Each arm of a six-rotor drone starts with this piece, which joins the hub to a folding joint. Distances are radii from the hub's centre, on the arm's axis.

Two flat hub plates grip it above and below, 40 mm apart. Four 8 mm posts run between them at radii 122 and 154, 20 mm to each side. A cover with openings 63 mm wide closes round it just inside radius 183, where a collar for a 62 x 40 section is stretched on. From 384 to 436 it enters the joint's sleeve, which has a 38 mm bore and is pinched by screws. An M5 peg comes in from the -y side at 404.

The rotor lifts with up to 155 N at radius 975. Supply leads pass through the inside, with a plug of 16 x 8.4 mm at their end. It must be light and stand rain. We need 1200 a year.

The piece must be a flat-sided box at the hub and a round tube at the joint, hollow all the way. Investment casting in A356 gives that blend with thin walls, and 1200 a year pays for the wax tooling.

The box is 62 x 40 mm from radius 110 to 187, then blends to a 38.4 mm round at 312. Its wall grows from 1.5 mm to 1.9. At the sleeve's mouth, 155 x 0.591 = 92 N m on a ring of 38 over 34.5 mm gives 54 MPa. The end of the blend sees about the same, which is modest for a casting.

The spigot is cast 1 mm oversize and turned to 37.96 mm, because the sleeve pinches it. A 5.1 mm hole takes the peg and sets the arm's roll. Four 8.1 mm holes leave room to bond the posts. A window of 32 x 24 mm between the hub plates saves weight. Paint protects the outside.

The part in CadQuery (millimetres):

```python
"""Arm root."""

import cadquery as cq

FOLD_R = 446
TUBE_D = 38
TUBE_PLAY = 0.04
LEAD_IN = 0.4
ROOT_W, ROOT_H, ROOT_IN = 62, 40, 110
ROOT_WALL, ROOT_BORE = 1.5, 34.6  # the wall grows towards the round end
ROOT_ROWS = [(204, 57.5, 39.6, 5), (222, 51.5, 39.2, 8.5), (240, 46, 38.9, 12), (258, 42, 38.7, 15.3), (276, 39.6, 38.5, 17.6), (294, 38.5, 38.4, 18.6), (312, 38.4, 38.4, 18.8)]  # r, wide, high, corner
POST_D = 8
ROOT_POSTS = [(x, y) for x in (122, 154) for y in (-20, 20)]
ROOT_WINDOW_R, ROOT_WINDOW = 132, (32, 24)  # lightens the root itself, inboard of its outer posts
PORT_R = 183
COLLAR_T = 4
INNER_END = -62
INNER_SEAT = -10
PEG_HOLE = 5.1
PEG_IN = 20


def section(x, w, h, corner):
    """A rounded rectangle across the arm."""
    wire = cq.Workplane("YZ", origin=(x, 0, 0)).rect(w, h).val()
    return wire.fillet2D(corner, wire.Vertices())


def root_body():
    """The outside, without the spigot; x is the distance from the hub's centre."""
    start, mouth = PORT_R + COLLAR_T, FOLD_R + INNER_END
    rows = [(start, ROOT_W, ROOT_H, 3), *ROOT_ROWS]
    window = (
        cq.Workplane("XY")
        .box(*ROOT_WINDOW, 2 * ROOT_H)
        .edges("|Z")
        .fillet(8)
        .translate((ROOT_WINDOW_R, 0, 0))
    )
    return (
        cq.Workplane("YZ")
        .add(cq.Solid.makeLoft([section(*row) for row in rows]))
        .faces("<X").wires().toPending()
        .extrude(ROOT_IN - start)
        .faces(">X").wires().toPending()
        .extrude(mouth - ROOT_ROWS[-1][0])
        .cut(window)
    )


def root_cores():
    """The room in a root, from each end to its waist."""
    past, waist = 30, ROOT_ROWS[-1][0]
    sections = []
    for x, w, h, corner in [(ROOT_IN - past, ROOT_W, ROOT_H, 3), (PORT_R + COLLAR_T, ROOT_W, ROOT_H, 3), *ROOT_ROWS]:
        wall = ROOT_WALL + ((ROOT_ROWS[-1][2] - ROOT_BORE) / 2 - ROOT_WALL) * max(x - PORT_R - COLLAR_T, 0) / (waist - PORT_R - COLLAR_T)
        sections.append(section(x, w - 2 * wall, h - 2 * wall, corner - wall))
    wide = cq.Workplane(obj=cq.Solid.makeLoft(sections, True))
    narrow = (
        cq.Workplane("YZ", origin=(waist, 0, 0))
        .circle(ROOT_BORE / 2 - 0.05)
        .extrude(FOLD_R + INNER_SEAT + past - waist)
    )
    return wide, narrow


mouth, length = FOLD_R + INNER_END, INNER_SEAT - INNER_END
spigot = (
    cq.Workplane("YZ", origin=(mouth, 0, 0))
    .circle((TUBE_D - TUBE_PLAY) / 2)
    .extrude(length)
    .faces(">X")
    .edges()
    .chamfer(LEAD_IN)
)
posts = (
    cq.Workplane("XY")
    .pushPoints(ROOT_POSTS)
    .circle((POST_D + 0.1) / 2)
    .extrude(ROOT_H / 2, both=True)
)
peg = (
    cq.Workplane("XZ", origin=(mouth + PEG_IN, 0, 0))
    .circle(PEG_HOLE / 2)
    .extrude(TUBE_D / 2)
)
wide, narrow = root_cores()

result = root_body().union(spigot).cut(wide).cut(narrow).cut(posts).cut(peg)
```
